Behind the guide rail on each live slider of a welding head, a small block must pass the spring's push of up to 42 N to the rail and trip a switch as the slider moves 5 mm rearward; 800 are needed a year, the same for left and right. Taking y forward from the block's rear face and z up from the floor of the bar's groove (7.12 wide, 1.2 deep), the rail's end, 7 wide and 4.8 high, stands at y 7.5, an M2 thread in the bar at y 4, the spring (6 mm outside, 4.2 inside) on z 4.7 and the case roof at z 8. The switch's 2 mm roller waits beside the block, centred 4.26 mm from the centre line at y −0.3, z 4.6 to 7; it should trip when pushed about 0.65 mm outward, after 1 to 2 mm of travel, can be pushed 1.4 mm at most, and must survive the rest without touching live metal.

A block that touches both the live bar and the switch lever has to insulate, and it has to slide easily on the roller. Acetal does both, and milling suits so small a piece.

Each flank starts 3 mm from the centre line and widens to 4.4 mm over the first 2 mm, a 35 degree ramp. It meets the roller after about 0.4 mm and has pushed it 0.65 mm at 1.5 mm of travel. The ramp pushes it on to 4.4 + 1 − 4.26 = 1.14 mm at about 2.6 mm of travel, within the 1.4 mm that it can go. From there the flank runs straight, so further stroke only slides past the lever. Both flanks are alike, so one part serves both sides.

A 6.95 mm tongue keeps the block straight in the groove, and its soles stay 0.2 mm off the bar so that it seats on the groove floor. The front face bears on the rail's end, which takes the 42 N instead of the M2 screw. A spigot 4 mm in diameter and 3 mm long centres the spring. The height of 7.7 mm leaves 0.3 mm under the roof.

The model, in CadQuery:

```python
"""Striker. Takes the spring on its spigot. Its ramp trips the switch after 1.5 mm, and its flank holds it so."""

import cadquery as cq

FIT = 0.2
RUN = 0.3
RAIL_W = 7
RAIL_SINK = 1.2
M2_HOLE = 2.2
RAIL_Z = -RUN - RAIL_SINK
AXIS_Z = 3.2
SPIGOT_D = 4
SPIGOT_L = 3
SPRING_D = 6
STRIKER_L, CAM_W, CAM_H, RAMP_L = 7.5, 8.8, 7.7, 2
STRIKER_HOLE_Y, STRIKER_BORE, STRIKER_SEAT, TONGUE_W = 4, 4, 4.5, RAIL_W - 0.05
SPIGOT_Z = AXIS_Z - RAIL_Z
TONGUE_H = RAIL_SINK + FIT
CAM_FLANK = [(SPRING_D / 2, 0), (CAM_W / 2, RAMP_L), (CAM_W / 2, STRIKER_L)]


def both_sides(right):
    return right + [(-x, y) for x, y in reversed(right)]


striker = cq.Workplane("XY").polyline(both_sides(CAM_FLANK)).close().extrude(CAM_H)

# leaves a tongue for the bar's groove
beside_tongue = (
    cq.Workplane("XY")
    .pushPoints([(TONGUE_W, STRIKER_L / 2), (-TONGUE_W, STRIKER_L / 2)])
    .rect(TONGUE_W, STRIKER_L)
    .extrude(TONGUE_H)
)
striker = striker.cut(beside_tongue)

spigot = cq.Workplane("XZ", origin=(0, 0, SPIGOT_Z)).circle(SPIGOT_D / 2).extrude(SPIGOT_L)
striker = striker.union(spigot)

striker = (
    striker.copyWorkplane(cq.Workplane("XY", origin=(0, STRIKER_HOLE_Y, CAM_H)))
    .pushPoints([(0, 0)])
    .cboreHole(M2_HOLE, STRIKER_BORE, CAM_H - STRIKER_SEAT)
)

result = striker
```
